Three planet gears of a robot joint turn on pins that stand in the output flange. The pins' free ends need support. z = 0 is the flange's back face.

- Pins: on a 58.5 mm circle at 90, 210 and 330°; race 9.99 mm to z = 12, then a short cone and a tail of 9.53 mm to z = 15.
- Each pin carries 4.56 kN at the 400 N m peak, in the middle of its race, and must not creep out rearward.
- Planets, 30 mm across, and their washers fill z = 0 to 12.
- The sun is 34.5 mm across. A hub of 39 mm turns on the axis from z = 11.8, and its plate begins at z = 15.4.
- The ring gear outside has an 83.1 mm bore.
- The flange's face can be drilled out to 69 mm diameter.
- Greased; 1,200 a year.

Supporting the tails halves each pin's load: the cage takes 2.28 kN a pin, or 400 / 2 = 200 N m in all. It does so with a 3 mm plate on three legs that stand between the planets.

Pressure in a tail's hole is 2,280 / (9.5 × 2.45) = 98 MPa, which aluminium 7075-T6 bears. A turned cup is milled open into legs 50° wide, which clear the planets by almost 2 mm. The 40 mm bore lets the hub through.

Each leg has one 4 mm dowel between two M3 screws on a 63 mm circle. The dowels carry 200 / (3 × 0.0315) = 2.1 kN each. The screws stand 11° to either side, which leaves 1 mm of wall beside the dowel.

Pin and dowel holes must match the flange at six places, so both parts are reamed together, screwed up. The dowel holes go right through for the reamer. A countersink inside each pin hole catches the pin's cone and shuts it in.

The part in FreeCAD (millimetres):

```python
"""Planet cage."""

import math
import FreeCAD as App
import Part
from FreeCAD import Vector


def spaced(count, first=0):
    return tuple(first + 360 / count * k for k in range(count))


def paired(centres, *offsets):
    return tuple(c + side * o for c in centres for o in offsets for side in (-1, 1))


def polar(r, angle, z=0):
    return Vector(r * math.cos(math.radians(angle)), r * math.sin(math.radians(angle)), z)


UP, DOWN = Vector(0, 0, 1), Vector(0, 0, -1)
EDGE = 0.3
MOUTH = 0.2
PIN_TIGHT = 0.02
OUT_MODULE, OUT_SUN, OUT_PLANET, OUT_WIDTH = 1.5, 21, 18, 11
PIN_CIRCLE = OUT_MODULE * (OUT_SUN + OUT_PLANET)
WASHER_T = 0.5
SPAN = OUT_WIDTH + 2 * WASHER_T
OUT_PINS, LEGS = spaced(3, 90), spaced(3, 30)
CAGE_D, CAGE_T, CAGE_BORE = 74, 3, 40
CAGE_L = SPAN + CAGE_T
LEG_R0, LEG_ANGLE = 26, 50
WINDOW_R, WINDOW_ANGLE = CAGE_D / 2 + 1, 360 / len(LEGS) - LEG_ANGLE
CAGE_PIN_D, CAGE_PIN_SINK = 9.5, 10.2
CAGE_PCD = 63
CAGE_DOWEL_D = 4
CAGE_SEAT_D, CAGE_SEAT_HEAD = 3.4, (6, 5)
PLANET_CAGE = [(CAGE_D, 0, EDGE), (CAGE_D, CAGE_L, EDGE), (CAGE_BORE, CAGE_L, EDGE), (CAGE_BORE, SPAN), (2 * LEG_R0, SPAN), (2 * LEG_R0, 0, EDGE)]


def corners(section):
    """The section's points in the XZ plane, with its chamfers."""
    points, out = [Vector(p[0] / 2, 0, p[1]) for p in section], []
    for k, (p, given) in enumerate(zip(points, section)):
        beside = (points[k - 1], points[(k + 1) % len(points)])
        out += [p + (q - p).normalize() * given[2] for q in beside] if len(given) > 2 else [p]
    return out


def drills(d, pcd, angles, z0, z1):
    """Through cutters for a circle of holes between the faces at z0 and z1."""
    return [Part.makeCylinder(d / 2, z1 - z0 + 2, polar(pcd / 2, a, z0 - 1), UP) for a in angles]


def mouths(d, mouth, pcd, angles, z, way):
    """The 45 degree chamfers of a circle of holes that enters a face at z."""
    return [Part.makeCone(mouth / 2, d / 2, (mouth - d) / 2, polar(pcd / 2, a, z), way) for a in angles]


points = corners(PLANET_CAGE)
profile = Part.Face(Part.makePolygon(points + [points[0]]))
part = profile.revolve(Vector(0, 0, 0), UP, 360)

# windows between the legs
window = Part.makeCylinder(WINDOW_R, SPAN, Vector(0, 0, 0), UP, WINDOW_ANGLE)
for a in OUT_PINS:
    part = part.cut(window.rotated(Vector(0, 0, 0), UP, a - WINDOW_ANGLE / 2))

# holes, right through
dowel_d = CAGE_DOWEL_D - PIN_TIGHT
seats = paired(LEGS, 11)
cutters = drills(CAGE_PIN_D, PIN_CIRCLE, OUT_PINS, SPAN, CAGE_L)
cutters += drills(dowel_d, CAGE_PCD, LEGS, 0, CAGE_L)
cutters += drills(CAGE_SEAT_D, CAGE_PCD, seats, 0, CAGE_L)
for cutter in cutters:
    part = part.cut(cutter)

# hole mouths and screw head seats
cutters = mouths(CAGE_PIN_D, CAGE_PIN_SINK, PIN_CIRCLE, OUT_PINS, SPAN, UP)
cutters += mouths(CAGE_PIN_D, CAGE_PIN_D + 2 * MOUTH, PIN_CIRCLE, OUT_PINS, CAGE_L, DOWN)
cutters += mouths(dowel_d, dowel_d + 2 * MOUTH, CAGE_PCD, LEGS, 0, UP)
cutters += mouths(dowel_d, dowel_d + 2 * MOUTH, CAGE_PCD, LEGS, CAGE_L, DOWN)
head_d, head_depth = CAGE_SEAT_HEAD
cutters += [Part.makeCylinder(head_d / 2, head_depth + 1, polar(CAGE_PCD / 2, a, CAGE_L - head_depth), UP) for a in seats]
for cutter in cutters:
    part = part.cut(cutter)

result = part.removeSplitter()
Part.show(result)
```
